Design the lid of a belt compartment in the side of a robot's upper arm, 1,500 a year, sealed to IP67 on a 1 mm gasket that is pressed to 0.8. Measured from the elbow axis, the arm's face is a 47.5 mm radius at the top, widens to 56.5 mm each side at 200 mm below, and narrows from there to 28 mm each side at its end 221 mm below, with these corners rounded by 5 and 14 mm; its M4 threads lie 40.5 mm to each side at axis height, 45.1 mm at 102 below, 49.2 mm at 194 below, and on the centre line 40.5 mm above and 214 mm below. Pulleys stand 1.5 mm out of the face, and the lid may stand out 30 mm, about as far as the shoulder beside it.

At a depth of 1 m, water presses about 10 kPa on 0.026 m², or 0.26 kN, and that pushes the lid onto its gasket. The lid mainly has to keep its rim flat between eight screws that are up to 102 mm apart. A dished casting does that better than a flat sheet. I choose A356 from a gravity die with a 3 mm skin, and mill only the rim and drill the holes.

It is 27 mm high, within the 30 allowed, and clears the pulleys easily. The sides lean in by 8%, a bevel leads to the flat top, and the creases are rounded, so it leaves the die in one pull.

Each screw sits in a pocket on 6 mm of metal. The pockets are 12 mm wide and open toward the edge, so water runs out of them and the die needs no slides. With 0.8 mm of gasket, an M4 x 12 screw reaches 5.2 mm into the arm.

CAD program (CadQuery, mm):

```python
"""Belt cover. Its rim lies on z = 0 and its top faces +z; y runs up the arm from the shoulder axis, so the elbow axis is at y = 400."""

import math
import cadquery as cq

UPPER_ARM = 400
SKIN = 3
STOCK = 1.5
DRAFT = math.tan(math.radians(1.5))
CLEAR = {3: 3.4, 4: 4.5, 5: 5.5, 6: 6.6, 10: 11}
O = "centre"  # in an outline: (u, v, r) is a rounded corner, (u, v, r, O) a circle that the outline is drawn round
ELBOW_R = 47.5
BLOCK_Z = 179
STEP_Z = 200
TAPER = math.radians(2.55)


def half_depth(z):
    """Front and back of the upper arm lean in from the shoulder barrel to the elbow's."""
    return ELBOW_R / math.cos(TAPER) + (UPPER_ARM - z) * math.tan(TAPER)


ARM_SIDE = [(-half_depth(STEP_Z), STEP_Z, 5), (-28, BLOCK_Z, 14), (28, BLOCK_Z, 14), (half_depth(STEP_Z), STEP_Z, 5), (0, UPPER_ARM, ELBOW_R, O)]
BELT_COVER_H = 27
COVER_SEAT = 6
# x, y and the direction of the nearest edge in degrees
BELT_COVER_SCREWS = [
    (s * (half_depth(z) - 7), z, 90 - s * (90 - math.degrees(TAPER))) for z in (206, 298, 400) for s in (-1, 1)
] + [(0, BLOCK_Z + 7, -90), (0, UPPER_ARM + ELBOW_R - 7, 90)]


def outline(points, z, grow=0, least=6):
    """A counter-clockwise wire of straights and tangent arcs at height z, moved out by grow."""
    centres, sizes = [cq.Vector(p[0], p[1]) for p in points], [p[2] if len(p) > 3 else 0 for p in points]
    sides = []
    for k, (a, r) in enumerate(zip(centres, sizes)):
        run = centres[(k + 1) % len(points)] - a
        lean, way = (r - sizes[(k + 1) % len(points)]) / run.Length, run.normalized()
        normal = way * lean + cq.Vector(way.y, -way.x) * math.sqrt(1 - lean * lean)
        sides.append((normal, normal.dot(a) + r + grow))

    path = cq.Workplane("XY", origin=(0, 0, z))
    for k, p in enumerate(points):
        (m, a), (n, b) = sides[k - 1], sides[k]
        if len(p) > 3:
            c, r = centres[k], p[2] + grow
        else:
            turn = m.cross(n).z
            r = max(p[2] + grow, least)
            c = cq.Vector(((a - r) * n.y - (b - r) * m.y) / turn, ((b - r) * m.x - (a - r) * n.x) / turn)
        start, mid, end = c + m * r, c + (m + n).normalized() * r, c + n * r
        path = path.lineTo(start.x, start.y) if k else path.moveTo(start.x, start.y)
        path = path.threePointArc((mid.x, mid.y), (end.x, end.y))
    return path.close().val()


def notch(place, r, low, high, grow):
    """A screw's pocket with draft, open toward the nearest edge."""
    x, y, angle = place
    run = 14
    centre = (x + run / 2 * math.cos(math.radians(angle)), y + run / 2 * math.sin(math.radians(angle)), low)
    return (
        cq.Workplane("XY", origin=centre)
        .slot2D(run + 2 * r, 2 * r, angle)
        .workplane(offset=high - low)
        .slot2D(run + 2 * (r + grow), 2 * (r + grow), angle)
        .loft(ruled=True)
    )


def faceted(points, high, bevel, rise, wall=0):
    """Steep sides, a bevel and a flat top, with rounded creases."""
    knee, low = high - rise - wall * 0.7, -STOCK - 2 if wall else 0
    levels = [(low, -wall - low * 0.08), (knee, -wall - knee * 0.08), (high - wall, -wall * 0.7 - knee * 0.08 - bevel)]
    solid = cq.Solid.makeLoft([outline(points, h, grow) for h, grow in levels], True)
    return (
        cq.Workplane(obj=solid)
        .edges()
        .filter(lambda e: any(abs(e.Center().z - h) < 1e-3 for h in (knee, high - wall)))
        .fillet(5 - wall)
    )


def faceted_cover(points, screws, high, bevel, rise, seat=COVER_SEAT, pocket=4.6):
    """A cover as cast, and the room under it: pockets for the screws outside, bosses under them inside."""
    outside = faceted(points, high, bevel, rise)
    room = faceted(points, high, bevel, rise, SKIN)
    for p in screws:
        outside = outside.cut(notch(p, pocket, seat, high + 2, high * DRAFT * 1.5))
        room = room.cut(notch(p, pocket + SKIN - 0.4, -STOCK - 3, high + 2, high * DRAFT * 2))
    return outside, room


screws = BELT_COVER_SCREWS
thread = 4

outside, room = faceted_cover(ARM_SIDE, screws, BELT_COVER_H, 16, 6, pocket=6)
holes = (
    cq.Workplane("XY", origin=(0, 0, -2))
    .pushPoints([(x, y) for x, y, _ in screws])
    .circle(CLEAR[thread] / 2)
    .extrude(14)
)
cover = outside.cut(room).cut(holes)

result = cover
```
